Your part is the rotor of a vane pump's first stage: 600 a year, each matched to its housing.

The housing is cast iron, with a bore of 140 mm, 150 mm long. The shaft runs 10 mm above the bore's centre, at 492 rpm. At the top, rotor and bore must seal by a gap of 0.015 to 0.03 mm, in oil; total end play is at most 0.1 mm.

The shaft is 25 mm in diameter and drives with up to 29 N m through a key 8 x 7 x 50 mm, standing 3 mm proud. Two opposed vanes, 9.92 mm thick and 42 mm high, slide in the rotor and follow the bore. Three 6 mm springs, at mid-length and 50 mm either side, pass through the shaft and push them apart, at right angles to the key. Oil under a vane must escape as it moves in. The pump warms from room temperature to below 80 °C.

The gap at the top sets the diameter: 70 - 10 - 0.025 = 59.975 mm radius, so 119.95 mm. I turn, slot and grind the rotor from cast iron because it must grow with its housing. Aluminium would grow about 0.000012 x 60 x 50 = 0.036 mm more over 50 K and close the gap.

Its length is 149.9 mm, which leaves 0.05 mm at each end. The outer edges stay sharp, as a chamfer there would be a leak.

The two slots are 10 mm wide, giving the vanes 0.08 mm of play. Their floors lie 16.5 mm from the axis. A vane pushed fully in has its root at 60 - 42 = 18 mm, so it never strikes; fully out, 22 mm of it is still guided. Between slot and bore 4 mm of iron remains.

A recess in each end, 45 mm wide and 12 mm deep, joins the spaces under the two vanes, so oil moves from one to the other. Three 7 mm cross holes pass the springs.

The model, in build123d:

```python
"""First rotor."""

from build123d import *

KEY_W = 8
KEY_ROOM = 3.3
BORE, OFFSET, SEAL_GAP, END_PLAY = 140, 10, 0.025, 0.05  # the gap is the least that the play of bearings and rotor can leave
ROTOR_D = BORE - 2 * OFFSET - 2 * SEAL_GAP
STAGE_1 = 150
VANE_T = 10
SLOT_FLOOR = 16.5
ROTOR_ROOM_D = 45
ROTOR_ROOM_1 = 12
SPRING_HOLE = 7
SPRINGS_1 = (-50, 0, 50)
SHAFT_D = 25
UP, UNDER = (Align.CENTER, Align.CENTER, Align.MIN), (Align.CENTER, Align.CENTER, Align.MAX)


def outline(points, plane=Plane.XY):
    """A closed outline; a third number rounds that corner."""
    with BuildSketch(plane) as sketch:
        with BuildLine():
            Polyline(*[p[:2] for p in points], close=True)
        make_face()
        for u, v, r in (p for p in points if len(p) == 3):
            fillet(sketch.vertices().sort_by_distance((u, v, 0))[0], r)
    return sketch.sketch


def half_section(*points):
    """(radius, z) corners of a turned piece."""
    return outline(points, Plane.XZ)


def drill(plane, places, d, depth):
    """Holes into the face at plane; a negative depth goes in from underneath."""
    with Locations(plane), Locations(*places):
        Cylinder(d / 2, abs(depth), align=UNDER if depth > 0 else UP, mode=Mode.SUBTRACT)


def lead_in(d, mouth, way, size=0.5):
    """Corners of a bore's chamfered mouth, from the face inward."""
    return [(d / 2 + size, mouth), (d / 2, mouth + way * size)]


def keyway(d):
    with BuildSketch() as sketch:
        Rectangle(KEY_W, d / 2 + KEY_ROOM, align=(Align.CENTER, Align.MIN))
    return sketch.sketch


stage = STAGE_1
springs = SPRINGS_1
room = ROTOR_ROOM_1

r, h, recess = ROTOR_D / 2, stage / 2 - END_PLAY, ROTOR_ROOM_D / 2
with BuildPart() as rotor:
    revolve(half_section((recess, room - h), (recess, -h), (r, -h), (r, h), (recess, h), (recess, h - room),
                         *lead_in(SHAFT_D, h - room, -1), *lead_in(SHAFT_D, room - h, 1)[::-1]), Axis.Z)
    with BuildSketch():
        add(keyway(SHAFT_D))
        with PolarLocations(SLOT_FLOOR, 2):
            Rectangle(r, VANE_T, align=(Align.MIN, Align.CENTER))
    extrude(amount=h, both=True, mode=Mode.SUBTRACT)
    drill(Plane.YZ.offset(r), [(0, z) for z in springs], SPRING_HOLE, ROTOR_D)

result = rotor.part
```
